- Holds a pump barrel's dry end in line with the air cylinder, and lets the barrel come off by hand for washing.
- Datum: rear face of the pump's head plate, on the axis; Z to the rear.
- Head plate: 12 thick, tapped M20 × 1.
- Barrel: flange face at Z 11.4, with a spigot 23.97 across reaching 3 toward the plate.
- Clamp: standard hinged type for DIN 32676 flanges 34 across, rims 2.85 thick with 20° backs. It is made to close with a 1.4 gasket between them. No gasket is wanted here, as the barrel must sit metal to metal.
- A 12 mm shaft slides through over 50 mm. Behind it, a 17 mm disc comes forward to Z 8.8.
- Air behind the piston must get in and out at 100 mm/s; the barrel's bore is 20.
- 289 N of pull. Salt buffer may leak here.
- 300 a year.

A standard clamp without its gasket would close on nothing, so I raise this flange's face by the missing 1.4 mm. The rim's back stays where the clamp expects it, and the two steel faces meet at Z 11.4.

The part is turned from 316 in line with its thread. A recess 24 across and 3.5 deep takes the barrel's spigot with 0.03 of play. It is 0.5 deeper than the spigot, so the flange faces touch first and hold the barrel square.

The bore is 15, leaving 1.5 round the sliding shaft, and the recess floor at Z 7.9 stays 0.9 clear of the disc. The thread ends in a relief 18.4 across, so that the 24 mm shoulder seats fully. That is the weakest section: 289 N over 89 mm² is 3.2 MPa.

A 3 mm cross hole vents the piston's back. At full speed no more than 31 ml/s passes it, at 4.4 m/s. With the clamp off, it also takes a pin spanner.

The part in CadQuery (millimetres):

```python
"""Ferrule adaptor."""

import math
import cadquery as cq

EDGE = 0.5  # edge breaks and lead-ins


def tube_end(d, z, way, chamfer=EDGE):
    """The two points of a chamfered end, in rising order; way is -1 at the lower end and 1 at the upper."""
    return [(d, z - way * chamfer), (d - 2 * chamfer, z)][::way]


def mouth(d, z, way, chamfer=EDGE):
    """The two points of a bore's lead-in, in rising order."""
    return [(d, z - way * chamfer), (d + 2 * chamfer, z)][::way]


FERRULE_D = 34
FERRULE_RIM = 2.85
FERRULE_ANGLE = 20
GASKET_T = 1.4
NECK_D = 24
FERRULE_T = FERRULE_RIM + (FERRULE_D - NECK_D) / 2 * math.tan(math.radians(FERRULE_ANGLE))


def ferrule(z, way, raised=0):
    """Outline of a clamp ferrule whose face lies at z, or is raised beyond it."""
    face = z + way * raised
    return [(NECK_D, z - way * FERRULE_T), (FERRULE_D, z - way * FERRULE_RIM), (FERRULE_D, face - way * 0.3), (FERRULE_D - 0.6, face)][::way]


RELIEF_W = 2


def thread_end(d, length, relief, width=RELIEF_W):
    """Outline of a male thread below z = 0, from its chamfered tip to the relief under the shoulder."""
    return [*tube_end(d, -length, -1, (d - relief) / 2), (d, -width), (relief, -width), (relief, 0)]


ADAPTOR_L, ADAPTOR_THREAD, ADAPTOR_THREAD_L, ADAPTOR_BORE, ADAPTOR_RECESS = 10, 20, 10, 15, 3.5
ADAPTOR_FACE = ADAPTOR_L + GASKET_T
VENT_D, VENT_Z = 3, 3  # vents the room behind the piston and takes a pin spanner
ADAPTOR = ([*thread_end(ADAPTOR_THREAD, ADAPTOR_THREAD_L, 18.4), (NECK_D, 0), *ferrule(ADAPTOR_L, 1, GASKET_T)],
           [(ADAPTOR_BORE, -ADAPTOR_THREAD_L), (ADAPTOR_BORE, ADAPTOR_FACE - ADAPTOR_RECESS), (NECK_D, ADAPTOR_FACE - ADAPTOR_RECESS), *mouth(NECK_D, ADAPTOR_FACE, 1)])


def front(x, y, z):
    """A place whose z points to the part's -Y and whose y points to the part's +Z."""
    return cq.Plane((x, y, z), (1, 0, 0), (0, -1, 0))


def half_section(outside, inside):
    """Half section of a round piece, from its (diameter, z) points."""
    corners = [*outside, *reversed(inside)]
    return cq.Workplane("XZ").polyline([(d / 2, z) for d, z in corners]).close()


vent = cq.Workplane(front(0, -NECK_D / 2, VENT_Z)).circle(VENT_D / 2).extrude(-NECK_D / 2)
adaptor = half_section(*ADAPTOR).revolve(360, (0, 0), (0, 1)).cut(vent)

result = adaptor
```
